This is the main frame of a 437 g folding quadcopter, between a top cover and a belly cover that meets it 30.5 mm above the ground. Measured aft from mid-length and out from the centre line, it holds four upright arm hinges on 3 mm pins at (-60.1, ±30.4) and (64.8, ±27.9). The 10.6 mm arm roots lie 29.5 to 45 mm above the ground, and each hinge loads the frame sideways with 12 N. The arms need stops at both ends of folds of 96 degrees in front and 87.5 behind. A battery of 100 x 36.2 mm, centred at x = 7 with its top at 44.4 mm, swings in from below. Above it lies a 102 x 38 mm board, underside at 47.6 mm, with screws at (46.8, ±12) and, in two ears, at (-28, ±21.2). Its plug, 4.8 x 18 mm, meets the battery through the frame at x = 46.8. The memory card is changed from the battery's bay, through a 16 mm square window at x = 10. Behind the battery a GPS receiver in a 15 mm square can stands at x = 69.3, above an ultrasonic and a flow sensor that look down at x = 67. A camera gimbal hangs on four rubber necks of 6 mm at (-73, ±13.5) and (-57, ±13.5), round a 12 mm motor at x = -67. Use is outdoors and dry; 60,000 a year.

Nearly everything hangs from or stands on one level, so I make a 1.2 mm deck at 45 mm and let battery, arm roots and gimbal lie in bays under it. All bays open downward and the outer wall flares upward, so a PC-ABS moulding leaves a straight tool.

Each arm pocket has a shoulder for the open arm and a wall for the folded one, which makes the stops part of the moulding. The hinge pins are pressed through the deck. At 12 N on a 3 mm pin in 1.4 mm of plastic, the pressure is under 3 MPa.

At its mouth the battery bay has 0.45 mm of play along the sides and front and 1.9 mm behind for the pack's swing. Eight tapered ribs take up that play near the top, so the pack is not located by its contacts. The 16 mm hole round the yaw motor leaves a 2 mm ring, which also lets cooling air in. Hollow towers and cored bosses carry the cover's and board's screws without thick lumps.

CAD program (CadQuery, mm):

```python
"""Body."""

import math
import cadquery as cq

WALL, DRAFT = 1.2, 0.8
SHELL_PILOT = 1.35
SHELL_CLEAR = 1.9
SHELL_HEAD = 3.7
SMALL_PILOT = 1.1
SMALL_CLEAR = 1.6
BOSS_D, BOSS_CORE_D, BOSS_CORE_TOP = 3.8, 2.2, 38.6  # the tall bosses are cored from below
RIM = [(-83, 0, 52, 1, 5), (-82.5, 13, 52, 1, 5), (-80, 23.5, 52, 1.2, 4), (-73.5, 31, 53, 1.2, 2), (-64, 34.6, 55, 0.9, 0.6),
       (-54, 35.5, 57, 0.9, 0.6), (-44, 34.4, 58, 1.2, 1), (-32, 31.7, 59, 2, 1.6), (-17, 27.6, 57, 2.9, 2), (0, 25.4, 53, 2.6, 2),
       (15, 26.8, 51, 2.2, 3.6), (28, 30.5, 50, 2, 3.6), (40, 34.5, 49, 1.3, 1), (53, 36.6, 48, 0.8, 0.5), (63, 35.2, 48, 0.8, 0.5),
       (72, 30, 48, 0.9, 0.8), (79, 20.5, 48, 1.2, 1.5), (81.5, 10, 48, 1.4, 2), (82, 0, 48, 1.4, 2)]
CROWN = [(-105, 38, 5), (-90, 48.5, 5.6), (-75, 56.2, 6.2), (-60, 61, 6.4), (-45, 63, 6.4), (-30, 62.5, 6.6), (-15, 60.3, 8.2), (0, 57.9, 10.6),
         (15, 56.2, 11.4), (30, 55.5, 10), (45, 55, 8), (60, 53.9, 6.8), (75, 51.2, 6.2), (90, 46.4, 6), (105, 40, 6)]
SEAM_Z = 30.5
DECK_Z = 45
HULL_TOP = 66
DECK_TOP = DECK_Z + WALL
COVER_WALL = 1.3
COVER_OVERHANG = 0.3
NOSE_ARCH = [(23.2, 29), (21, 34.5), (13, 38), (0, 39)]  # half width, height
GIMBAL_BAY = [(-44.7, 23.3, 4), (-77.6, 23.3, 2), (-80.5, 12, 20)]  # x, half width, corner radius
SENSOR_BAY = (60.1, 76, 13, 40)  # front, rear, half width, roof
FRONT_NICHE, REAR_NICHE = [(-52, 24.6, 4)], [(57, 20.2, 3)]
POCKET_REACH, POCKET_PLAY, STOP_PLAY = 44, 0.3, 0.05
WIRE_HOLES, WIRE_HOLE_D = [(-52.4, 27.6), (58.4, 22.9)], 5  # in the pockets' roofs
COVER_SCREWS = [(-50, 19.3, 53), (41, 29.9, DECK_TOP)]  # x, y, height of the joint
COVER_HOLES = [(SHELL_CLEAR, SHELL_PILOT, 7), (SMALL_CLEAR, SMALL_PILOT, 3.4)]  # for each: clearance, pilot, its depth
BELLY_SCREWS = [(-42, 24.8), (30, 22.3), (72.5, 17.5)]
AIR_SLOT, AIR_SLOT_AT = (12, 3.2), (67, 10.8)  # cooling air enters round the yaw motor, passes the sensor bay's roof
ARM_Z = 31
ARM_L, BEAM_W = 52, 9.5
FRONT_ARM = dict(pod=(-71, 81.5), sweep=7, crank=4.6, fold=96, niche=FRONT_NICHE, back=9.65)  # crank: the hinge's place beside the beam's centre line
REAR_ARM = dict(pod=(71, 79.5), sweep=8, crank=-1, fold=87.5, niche=REAR_NICHE, back=12)  # back: from the hinge to the pocket's end
HEEL_X = 0.5
BARREL_D = 10.6
HINGE_PIN_D = 3
HINGE_PIN_L = 20
HINGE_PIN_Z = 26.4
HINGE_PLAY = 0.15
YAW_X = -67
EAR_R = 5.8
DAMPERS = [(-73, 13.5), (-57, 13.5)]
DAMPER_NECK = 6
YAW_HOLE_D = 16
YAW_STOP = 28
YAW_POST_X, YAW_POST_D = 2.5, 2.8  # two posts under the gimbal's plate meet the yaw arm's edges
BATTERY_AT = (7, 0, 18.7)
BATTERY = (100, 36.2, 24.7)
BATTERY_R = (2, 8)  # front and rear corners: turned round, the pack doesn't pass the bay's mouth
BAY_PLAY = 0.45
BAY_SWING = 1.9
LEAD_IN = 0.8
BAY_RIB_X, BAY_RIB_Y, BAY_RIB_PLAY, BAY_RIB_FOOT = (-32, 42), 8, 0.05, 35.5  # these ribs locate the pack, not its contacts
SOCKET_X = 39.8
SOCKET = (4.8, 18)
MAIN_BOARD_AT = (7, 0, 47.6)
PLUG_X = BATTERY_AT[0] + SOCKET_X
MAIN_SCREWS = [(-28, 21.2), (PLUG_X, 12)]
NOSE_PLUG_X = -3
NOSE_PLUG_Y = 4.5
GPS_X = 69.3
GPS_CAN = (15, 15, 2)
CARD_AT = (10, 0)
CARD_WINDOW = 16
CARD_RIM = 0.7


def slope(height, draft=DRAFT):
    return abs(height) * math.tan(math.radians(draft))


def both_sides(places):
    return [(p[0], side * p[1], *p[2:]) for p in places for side in (-1, 1)]


def oblong(x0, x1, y0, y1, r=0):
    return [(x0, y0, r), (x1, y0, r), (x1, y1, r), (x0, y1, r)]


def centred(length, width, r=0, at=(0, 0)):
    return oblong(at[0] - length / 2, at[0] + length / 2, at[1] - width / 2, at[1] + width / 2, r)


def outline(corners, grow=0, z=0):
    """A closed wire through corners (x, y, radius), moved outward by grow."""
    if sum(a[0] * b[1] - b[0] * a[1] for a, b in zip(corners, corners[1:] + corners[:1])) < 0:
        corners = corners[::-1]
    points, bends = [cq.Vector(c[0], c[1], z) for c in corners], []
    for k, point in enumerate(points):
        come, go = (point - points[k - 1]).normalized(), (points[(k + 1) % len(points)] - point).normalized()
        turn = math.atan2(come.cross(go).z, come.dot(go))
        out = (come + go).normalized().cross(cq.Vector(0, 0, 1))
        tip = point + out * (grow / math.cos(turn / 2))
        r = math.copysign(max(corners[k][2] + grow * math.copysign(1, turn), 0.2), turn) if corners[k][2] else 0
        run = r * math.tan(turn / 2)
        bends.append((tip - come * run, tip - out * (r / math.cos(turn / 2) - r), tip + go * run))
    edges = []
    for bend, following in zip(bends, bends[1:] + bends[:1]):
        if (bend[0] - bend[2]).Length > 1e-6:
            edges.append(cq.Edge.makeThreePointArc(*bend))
        edges.append(cq.Edge.makeLine(bend[2], following[0]))
    return cq.Wire.assembleEdges(edges)


def drafted(corners, z0, z1, grow=0, draft=DRAFT):
    """A prism that has its size at z0 and narrows toward z1."""
    return cq.Solid.makeLoft([outline(corners, grow, z0), outline(corners, grow - slope(z1 - z0, draft), z1)], True)


def tapered(first, z0, second, z1):
    return cq.Solid.makeLoft([outline(first, 0, z0), outline(second, 0, z1)], True)


def peg(d, z0, z1, at=(0, 0), draft=DRAFT):
    """A round boss or core pin that has its size at z0 and narrows toward z1."""
    foot, axis = cq.Vector(at[0], at[1], z0), cq.Vector(0, 0, math.copysign(1, z1 - z0))
    if not draft:
        return cq.Solid.makeCylinder(d / 2, abs(z1 - z0), foot, axis)
    return cq.Solid.makeCone(d / 2, d / 2 - slope(z1 - z0, draft), abs(z1 - z0), foot, axis)


def rod(d, z0, z1, at=(0, 0)):
    return peg(d, z0, z1, at, 0)


def group(shapes):
    """Several solids on one stack, to be joined or cut together."""
    return cq.Workplane("XY").newObject(shapes)


class Corner:
    """One of the four arms. hand 1 carries a clockwise rotor, hand -1 is its mirror image."""

    def __init__(self, sizes, side):
        self.side, self.crank, self.fold, self.back = side, sizes["crank"], sizes["fold"], sizes["back"]
        self.niche = [(x, side * y, r) for x, y, r in sizes["niche"]]
        self.end = 1 if sizes["pod"][0] > 0 else -1
        self.hand = self.end * side
        self.heading = side * (90 - self.end * sizes["sweep"])
        self.frame = cq.Location(cq.Vector(sizes["pod"][0], side * sizes["pod"][1], ARM_Z), cq.Vector(0, 0, 1), self.heading)
        self.hinge = self.at(-ARM_L, self.crank, 0)[:2]

    def at(self, x, y, z):
        return point(self.frame, x, self.hand * y, z)

    def pocket(self):
        """The recess in the hull's side: a shoulder stops the open arm's heel, and a wall lies along the folded arm."""
        def along_arm(behind, y, r):
            a, b = self.at(-ARM_L, self.crank - behind, 0), self.at(0, self.crank - behind, 0)
            return a[0] + (b[0] - a[0]) * (y - a[1]) / (b[1] - a[1]), y, r

        beside_barrel = BARREL_D / 2 + POCKET_PLAY
        shoulder = [(*self.at(HEEL_X - STOP_PLAY - ARM_L, self.crank - behind, 0)[:2], 0.5) for behind in (self.back, beside_barrel)]
        opened = [along_arm(self.back, self.side * POCKET_REACH, 0), *shoulder, along_arm(beside_barrel, self.niche[0][1], 3.5)]
        root = cq.Location(cq.Vector(*self.hinge, 0), cq.Vector(0, 0, 1), self.heading + self.hand * self.fold)
        wall = ((13.5, STOP_PLAY, 1.5), (20, STOP_PLAY, 0), (44, 3 * POCKET_PLAY, 0))  # past the stop it falls away, clear of the folded leg
        folded = [(*point(root, run, self.hand * (BEAM_W / 2 - self.crank + gap))[:2], r) for run, gap, r in wall]
        return [*opened, *self.niche, *folded, (folded[-1][0], self.side * POCKET_REACH, 0)]


def point(place, x=0, y=0, z=0):
    return [round(v, 3) for v in (place * cq.Location(cq.Vector(x, y, z))).toTuple()[0]]


CORNERS = [Corner(FRONT_ARM, -1), Corner(FRONT_ARM, 1), Corner(REAR_ARM, -1), Corner(REAR_ARM, 1)]


def hull_ring(z, inset):
    """The hourglass outline at a height; inset is a rule for each row of RIM."""
    rows = RIM + [(r[0], -r[1], *r[2:]) for r in RIM[-2:0:-1]]
    spots = [cq.Vector(r[0], r[1], z) for r in rows]
    run = [0.0]
    for a, b in zip(spots, spots[1:] + spots[:1]):
        run.append(run[-1] + (b - a).Length)
    rim = cq.Edge.makeSpline(spots, periodic=True, parameters=run)
    inward = [rim.tangentAt(t, mode="parameter").cross(cq.Vector(0, 0, 1)) for t in run[:-1]]
    moved = [s + n * inset(r) for s, n, r in zip(spots, inward, rows)]
    return cq.Wire.assembleEdges([cq.Edge.makeSpline(moved, periodic=True, parameters=run)])


def hull(inset=0, floor=0):
    """The body's flaring wall, run on past the cover."""
    def ring(z):
        return hull_ring(z, lambda r: inset + COVER_OVERHANG + (r[3] - COVER_OVERHANG) * (r[2] - z) / (r[2] - SEAM_Z))
    return cq.Solid.makeLoft([ring(SEAM_Z + floor), ring(HULL_TOP)], True)


def under_crown(depth=0, half=56):
    """All that lies at least depth under the cover's top."""
    sections = []
    for x, z, drop in CROWN:
        top, edge = z - depth, z - depth - drop * (half / 40) ** 2
        arch = cq.Edge.makeBezier([cq.Vector(x, -half, edge), cq.Vector(x, 0, 2 * top - edge), cq.Vector(x, half, edge)])
        base = cq.Wire.makePolygon([cq.Vector(x, half, edge), cq.Vector(x, half, 0), cq.Vector(x, -half, 0), cq.Vector(x, -half, edge)])
        sections.append(cq.Wire.assembleEdges([arch, *base.Edges()]))
    return cq.Solid.makeLoft(sections)


POCKETS = [c.pocket() for c in CORNERS]
PACK_END, PACK_SIDE = BATTERY[0] / 2, BATTERY[1] / 2


def pack_plan(play=0, swing=0, x=0):
    side = [(x - PACK_END - play, PACK_SIDE + play, BATTERY_R[0] + play), (x + PACK_END + swing, PACK_SIDE + play, BATTERY_R[1] + play)]
    return side + [(x, -y, r) for x, y, r in side[::-1]]


BATTERY_BAY = pack_plan(BAY_PLAY, BAY_SWING, BATTERY_AT[0])


def bays(wall=0):
    """The hollows in the body's underside; with a wall, the humps that they make inside it."""
    side = [GIMBAL_BAY[0], (RIM[0][0] - 5, GIMBAL_BAY[0][1], 0)] if wall else GIMBAL_BAY  # the deck runs on into the nose
    gimbal = side + [(x, -y, r) for x, y, r in side[::-1]]
    front, rear, half, roof = SENSOR_BAY
    shapes = [(gimbal, DECK_Z), (BATTERY_BAY, DECK_Z), (oblong(front, rear, -half, half, 2), roof), *((p, DECK_Z) for p in POCKETS)]
    return [drafted(corners, SEAM_Z - 0.5, top + wall, wall, 0.6) for corners, top in shapes]


def nose_arch():
    bow = [*NOSE_ARCH, *((-y, z) for y, z in NOSE_ARCH[-2::-1])]
    return cq.Workplane("YZ", origin=(RIM[0][0] - 2, 0, 0)).spline(bow).close().extrude(10)


def body_posts():
    """The hollow towers through which the cover's front screws pass."""
    x, y, z = COVER_SCREWS[0]
    return [peg(SHELL_HEAD + 2 * WALL + 0.1, DECK_Z + WALL / 2 - 0.01, z, (x, side * y)) for side in (-1, 1)]


def bay_ribs():
    """They rise out of the bay's walls to touch the pack's lid; the rear pair follows its swing."""
    def rib(plan, face, wall):
        return tapered(plan(face, wall + 0.7, 0.8), DECK_Z + 0.1, plan(wall + 0.1, wall + 0.6, 0.6), BAY_RIB_FOOT)

    middle, lid = BATTERY_AT[0], BATTERY_AT[2] + BATTERY[2]
    ribs = [rib(lambda a, b, w: oblong(x - w, x + w, side * a, side * b), PACK_SIDE, PACK_SIDE + BAY_PLAY) for x in BAY_RIB_X for side in (-1, 1)]
    for end, play in ((-1, BAY_PLAY), (1, BAY_SWING)):
        face = PACK_END + BAY_RIB_PLAY - play * (DECK_Z - lid - LEAD_IN / 4) / (lid - BAY_RIB_FOOT)
        ribs += [rib(lambda a, b, w: oblong(middle + end * a, middle + end * b, y - w, y + w), face, PACK_END + play) for y in (-BAY_RIB_Y, BAY_RIB_Y)]
    return ribs


YAW_POSTS = both_sides([(YAW_X + YAW_POST_X, (EAR_R + YAW_POST_D / 2 + YAW_POST_X * math.sin(math.radians(YAW_STOP))) / math.cos(math.radians(YAW_STOP)))])


room = cq.Workplane(obj=hull(WALL, WALL)).cut(group(bays(WALL)))
body = (
    cq.Workplane(obj=hull())
    .cut(room)
    .intersect(under_crown(COVER_WALL))
    .union(group(body_posts()))
    .union(group([peg(BOSS_D + 0.4, SEAM_Z + 0.5, SEAM_Z + 7, at) for at in both_sides(BELLY_SCREWS)]))
    .union(group([peg(BOSS_D + 0.6, SEAM_Z + 0.5, MAIN_BOARD_AT[2], at, 0.55) for at in both_sides(MAIN_SCREWS[:1])]))
    .union(group([peg(BOSS_D, DECK_Z + 0.5, MAIN_BOARD_AT[2], at) for at in both_sides(MAIN_SCREWS[1:])]))
    .union(group([drafted(centred(9, WALL, 0, (GPS_X, side * (GPS_CAN[0] + WALL + 0.2) / 2)), SENSOR_BAY[3] + 0.5, SENSOR_BAY[3] + WALL + 1.4) for side in (-1, 1)]))  # they locate the receiver
    .union(group([peg(HINGE_PIN_D + 2.4, DECK_Z + 0.5, HINGE_PIN_Z + HINGE_PIN_L, c.hinge) for c in CORNERS]))
    .union(drafted(centred(CARD_WINDOW + 2 * WALL, CARD_WINDOW + 2 * WALL, 1.5, CARD_AT), DECK_Z + 0.5, DECK_TOP + CARD_RIM))
    .union(group([peg(2.4, DECK_Z + 0.5, MAIN_BOARD_AT[2], at) for at in both_sides([(NOSE_PLUG_X, NOSE_PLUG_Y)])]))  # they back the main board's plugs
    .cut(group(bays()))
    .union(group(bay_ribs()))
    .cut(nose_arch())
    .cut(group([peg(SHELL_HEAD + 0.1, DECK_Z - 1, z - WALL, (x, y)) for x, y, z in both_sides(COVER_SCREWS[:1])]))
    .cut(group([rod(clear, DECK_Z - 1, z + 1, (x, side * y)) for (x, y, z), (clear, _, _) in zip(COVER_SCREWS, COVER_HOLES) for side in (-1, 1)]))
    .cut(group([rod(SHELL_PILOT, SEAM_Z - 1, SEAM_Z + 6, at) for at in both_sides(BELLY_SCREWS)]))
    .cut(group([peg(BOSS_CORE_D, SEAM_Z - 1, BOSS_CORE_TOP, at) for at in both_sides(MAIN_SCREWS[:1])]))
    .cut(group([peg(SHELL_PILOT + 0.05, DECK_Z + 3, DECK_Z - 5, at, 0.55) for at in both_sides(MAIN_SCREWS[:1])]))
    .cut(group([rod(SMALL_PILOT, DECK_Z - 1, DECK_Z + 3, at) for at in both_sides(MAIN_SCREWS[1:])]))
    .cut(group([rod(HINGE_PIN_D + HINGE_PLAY, DECK_Z - 1, DECK_TOP + 1, c.hinge) for c in CORNERS]))
    .cut(group([rod(WIRE_HOLE_D, DECK_Z - 0.1, DECK_TOP + 0.1, at) for at in both_sides(WIRE_HOLES)]))
    .cut(group([rod(DAMPER_NECK, DECK_Z - 1, DECK_TOP + 1, at) for at in both_sides(DAMPERS)]))
    .cut(rod(YAW_HOLE_D, DECK_Z - 1, DECK_TOP + 1, (YAW_X, 0)))  # also the inlet for cooling air
    .cut(group([rod(YAW_POST_D + 2.6, DECK_Z - 1, DECK_TOP + 1, at) for at in YAW_POSTS]))
    .cut(drafted(centred(*SOCKET, 0.6, (PLUG_X, 0)), DECK_Z - 1, DECK_TOP + 1, 0.3, 0))
    .cut(drafted(centred(CARD_WINDOW, CARD_WINDOW, 0.6, CARD_AT), DECK_Z - 1, DECK_TOP + 1, 0, 0))
    .cut(group([drafted(centred(*AIR_SLOT, 1.2, at), SENSOR_BAY[3] - 0.1, SENSOR_BAY[3] + 2, 0, 0) for at in both_sides([AIR_SLOT_AT])]))  # also for the sensors' leads
)

result = body
```
